- Shuts the air inlet of an 11.9 litre vacuum oven, used at up to 200 °C. Slackened by hand about two turns, it lets air back in over at least 10 seconds, so that powders stay put.
- Datum: the flat metal stop on the vent body, on its upright axis.
- Vent body: an M12 x 1 thread runs from 11 to 3 mm below the stop; a shoulder lies 13 mm below it. A nose, 6 mm across with a 3 mm bore to the chamber, rises 4 mm above it.
- Seal: a silicone pad, 8.6 mm across and 3 mm thick, travels with this part. It should be squeezed about 20% on the nose, however hard the user tightens.
- Air enters a vacuum at no more than 0.2 l/s per mm² of hole.
- Room: 30 mm radius, up to the gauge.
- Room air, water vapour, alcohol wipes.
- Yearly need: 200.

One small hole sets the refill time. Air swells in the hot chamber, so at 200 °C only 11.9 x 293 / 473 = 7.4 litres of room air fill it. At 2 mm the hole has 3.14 mm², passes 0.63 l/s at most and takes at least 7.4 / 0.63 = 12 seconds. With a 3 mm hole it could be as little as 5.2 seconds. Two turns lift the pad 1.3 mm off the nose and open π x 3 x 1.3 = 12 mm², so the hole stays the narrowest point.

The cap is turned from 19 mm hexagon brass, whose flats give fingers a grip, and nickel-plated. It is tapped M12 x 1 for 9.5 mm. A step 11 mm up lands on the body's stop. Above it an 8 mm bore ends 6.8 mm beyond the step. The pad is 0.6 mm oversize in this bore and holds itself, but silicone keeps its volume, so the pad grows to 3 x (8.6 / 8)² = 3.47 mm thick. Its face then lies at 3.33 mm and the 4 mm nose presses 0.67 mm into it: 19%, whatever the torque. A bore sized for the pad's free thickness would end 6.4 mm beyond the step, and the nose would press in 1.07 mm, or 31%, where about 20% is wanted.

The bleed hole is drilled through one flat, 1.8 mm above the step. There it opens into the gap round the nose, clear of the pad.

The model, in FreeCAD:

```python
"""Vent cap, upright, with z = 0 at its open end; the vent body's stop meets it at z = 11.

CAP_Z, VENT_STOP and VENT_H are heights above the face that the vent body is screwed to.
"""

import math

import FreeCAD as App
import Part
from FreeCAD import Vector

VENT_THREAD = (12, 1)
RUN_OUT = 2.5
PAD_T = 3.5  # the 3 mm pad, once pressed into its bore
CAP_AF = 19
CAP_Z = 9
CAP_H = 21
VENT_STOP = 20
VENT_H = 24
CAP_TAP = 9.5
PAD_BORE = 8
BLEED_D = 2
BLEED_Z = 12.8
CAP_STEP, CAP_DEPTH = VENT_STOP - CAP_Z, VENT_H - CAP_Z + 0.8 * PAD_T  # leaves 0.8 of the fitted pad's thickness above the nose


def rod(d, z0, z1):
    return Part.makeCylinder(d / 2, abs(z1 - z0), Vector(0, 0, min(z0, z1)))


def tap_drill(thread):
    return round(thread[0] - thread[1], 1)


def corners(af):
    return af / math.cos(math.radians(30))


def tapped(thread, mouth, depth, run_out=RUN_OUT):
    """A blind tapped hole from z = mouth, downward if depth is negative."""
    thread_bore = rod(thread[0], mouth, mouth + depth)
    drill = rod(tap_drill(thread), mouth, mouth + depth + (run_out if depth > 0 else -run_out))
    return thread_bore.fuse(drill).removeSplitter()


def hexagon(af, z0, z1):
    """A length of hexagon bar with its corners turned off."""
    bar = rod(corners(af) + 0.2, z0, z1)
    rims = [e for e in bar.Edges if isinstance(e.Curve, Part.Circle)]
    bar = bar.makeChamfer((corners(af) - af) / 2 + 0.2, rims)
    r = corners(af) / 2
    points = [
        Vector(r * math.cos(math.radians(a)), r * math.sin(math.radians(a)), z0)
        for a in range(0, 360, 60)
    ]
    profile = Part.Face(Part.makePolygon(points + points[:1]))
    return bar.common(profile.extrude(Vector(0, 0, z1 - z0)))


cap = hexagon(CAP_AF, 0, CAP_H)
cap = cap.cut(tapped(VENT_THREAD, 0, CAP_TAP, run_out=CAP_STEP - CAP_TAP))
cap = cap.cut(rod(PAD_BORE, 0, CAP_DEPTH))
cap = cap.cut(Part.makeCylinder(BLEED_D / 2, CAP_AF, Vector(0, 0, BLEED_Z), Vector(0, 1, 0)))

result = cap
Part.show(result)
```
